Design the nozzle that takes hot melt glue from a 30 ml barrel and lays a bead under 1 mm wide. Zero is the end of the barrel's cone, and heights count upward.

- Cone: 4.0 mm at its end, 6 % taper, 8 mm long. It may be 0.075 mm thinner, and lengths stray by 0.35 mm.
- Lock collar round the cone: bore 7, outside 10.5, rim at +2.1, closed at +8.
- Heated body: M12 × 1 internal thread from −6 to +8, in an 18 mm neck.
- Guard below the neck: 18.5 mm opening, underside at −7.5.
- Tip: at −26.

The joint must seal glue at 6 bar and 110 to 140 °C without a gasket. Gloved fingers fit the nozzle at every barrel change, but glue may have cured in it by the time it comes out. We build 400 a year.

Heat has to reach the tip through the thread, so the nozzle is brass, which conducts well and turns quickly from hexagon bar.

It seals on the cone alone. An 8 mm deep socket with the same 6 % taper opens in a 6.6 mm boss that enters the lock collar. The taper's half angle, 1.7°, locks itself, so finger-tight is enough.

A thin cone lets the nozzle climb 0.075 / 0.06 = 1.25 mm, and the lengths add 0.35. Nothing may stop it before the cone does, so 2 mm is free between hexagon and neck. The thread's shoulder keeps 1.6 mm from the collar's rim, which only just covers both, so the socket may come out narrow but not wide. Six turns of thread are engaged.

The hexagon is 14 mm across flats, for a spanner when glue has cured. Its corners are turned to 16 mm and pass the guard's opening. Glue runs down a 2.5 mm bore and narrows to 0.6 mm only in the last 2.7 mm. Outside, a cone tapers to a 2 mm tip.

CAD program (OpenSCAD, mm):

```openscad
// Nozzle. Its tip is z = 0 here; the end of the barrel's cone, the brief's zero, is z = 26.

$fn = 96;
eps = 0.01;

LEAD_IN = 0.5;

NOZZLE_AF = 14;
NOZZLE_CONE = 9;
NOZZLE_HEX_TOP = 18;
NOZZLE_TOP = 31.5;
NOZZLE_THREAD = 12;
NOZZLE_TIP_D = 2;

ORIFICE = 0.6;
NOZZLE_WAY = 2.5;
NOZZLE_SHOULDER = 26.5;

LUER_D = 4;
LUER_TAPER = 0.06;
LUER_Z = 26;
LUER_DEPTH = 8;
LUER_BOSS_D = 6.6;

// A round body about z from [diameter, z] points.
module turned(profile) {
    rotate_extrude()
        polygon([for (p = profile) [p[0] / 2, p[1]]]);
}

NOZZLE_D = 16;

// The cone's diameter and height at z.
function luer(z) = [LUER_D + LUER_TAPER * (z - LUER_Z), z];

function nozzle_profile() =
    let (
        m = NOZZLE_THREAD,
        point = 0.3 * NOZZLE_WAY,
        mouth = luer(NOZZLE_TOP - LEAD_IN),
        floor_z = NOZZLE_TOP - LUER_DEPTH
    )
    [
        [ORIFICE, 0],
        [NOZZLE_TIP_D, 0],
        [NOZZLE_D, NOZZLE_CONE],
        [NOZZLE_D, NOZZLE_HEX_TOP],
        [m - 1.4, NOZZLE_HEX_TOP],
        [m - 1.4, NOZZLE_HEX_TOP + 2],
        [m, NOZZLE_HEX_TOP + 2],
        [m, NOZZLE_SHOULDER - 0.5],
        [m - 1, NOZZLE_SHOULDER],
        [LUER_BOSS_D, NOZZLE_SHOULDER],
        [LUER_BOSS_D, NOZZLE_TOP - 0.3],
        [LUER_BOSS_D - 0.6, NOZZLE_TOP],
        [mouth[0] + 2 * LEAD_IN, NOZZLE_TOP],
        mouth,
        luer(floor_z),
        [NOZZLE_WAY, floor_z - 0.4],
        [NOZZLE_WAY, 2.5 + point],
        [ORIFICE, 2.5 + 0.3 * ORIFICE]
    ];

module nozzle() {
    intersection() {
        turned(nozzle_profile());
        translate([0, 0, -eps])
            cylinder(r = NOZZLE_AF / 2 / cos(30), h = NOZZLE_TOP + 2 * eps, $fn = 6);
    }
}

nozzle();
```
